- Couples two equal cranks, one at the shoulder and one at the elbow of a haptic arm, so that both turn alike. The axes are 200 mm apart.
- Each crank pin carries a 5 × 13 × 4 mm ball bearing, which the part must hold in both directions. A 0.5 mm shim keeps each bearing off its crank.
- Datum: the line through both axes. The pins swing between 11.3 and 16.0 mm above it.
- Between the axes the part passes through 21 mm round bores, centred 9 mm above the datum. It lies 0.8 to 4.8 mm beside their middle plane.
- Round each pin there is room for a radius of 8.6 mm.
- At the elbow a fixed axle, 10 mm in diameter, lies on the axis and crosses the part's plane.
- The part is put in lengthwise through a slot 6 mm wide and 18.5 mm high.
- Load: 283 N, push and pull.
- 80 a year.

Push decides this part, since a thin bar can buckle. I make it from 7075 plate, 4 mm thick like the bearings, with a bar 6.5 mm wide. Taken as pinned at both ends, it buckles sideways at π² × 71,700 × 34.7 / 200² = 614 N, about twice the load.

The bar does not lie on the line of its pins but from 4.75 mm below to 1.75 mm above. At the pins' highest point its top edge is then at 17.75 mm, where the round bore ends at 18.3 mm. A centred bar would reach 19.25 mm and strike it. With the pins at their lowest, the bar's bottom edge is at 6.6 mm, 1.6 mm above the elbow's axle. The 1.5 mm offset costs little: bending and thrust together give about 26 MPa.

The eyes are 16 mm across, so they turn in their room and pass the 18.5 mm slot. Their 13.02 mm seats leave a film for retaining compound, which locates the bearings both ways.

Outline and both seats are milled in one set-up, because the 200 mm must match the arm.

The model, in CadQuery:

```python
"""Elbow link.

The shoulder's pin is at the origin and the elbow's on +X; Y is up, and one face lies on z = 0.
The datum through the crank axes is parallel to X, 11.3 to 16.0 mm below it as the pins swing.
"""

import cadquery as cq

UPPER_ARM = 200
LOCK = 0.02  # play of a journal or a bearing's seat, which retaining compound fills
LEAD = 0.3  # lead-in chamfer
BEARINGS = {6804: (20, 32, 7), 6800: (10, 19, 5), 688: (8, 16, 5), 686: (6, 13, 5), 695: (5, 13, 4), 685: (5, 11, 5), 684: (4, 9, 4)}
LINK_EYE = 16
LINK_BAR = (-4.75, 1.75)

_, outer, width = BEARINGS[695]
pins = [(0, 0), (UPPER_ARM, 0)]

bar = (
    cq.Workplane("XY", origin=(0, LINK_BAR[0], 0))
    .box(UPPER_ARM, LINK_BAR[1] - LINK_BAR[0], width, centered=False)
)
link = (
    cq.Workplane("XY")
    .pushPoints(pins)
    .circle(LINK_EYE / 2)
    .extrude(width)
    .union(bar)
    .edges("|Z")
    .edges(cq.selectors.BoxSelector((1, -LINK_EYE, -1), (UPPER_ARM - 1, LINK_EYE, width + 1)))
    .fillet(4)
)

# bearing seats, with their lead-ins on the upper face
link = (
    link.faces(">Z")
    .workplane(origin=(0, 0, 0))
    .pushPoints(pins)
    .hole(outer + LOCK)
    .faces(">Z")
    .edges("%CIRCLE")
    .edges(cq.selectors.RadiusNthSelector(1))
    .chamfer(LEAD)
)

result = link
```
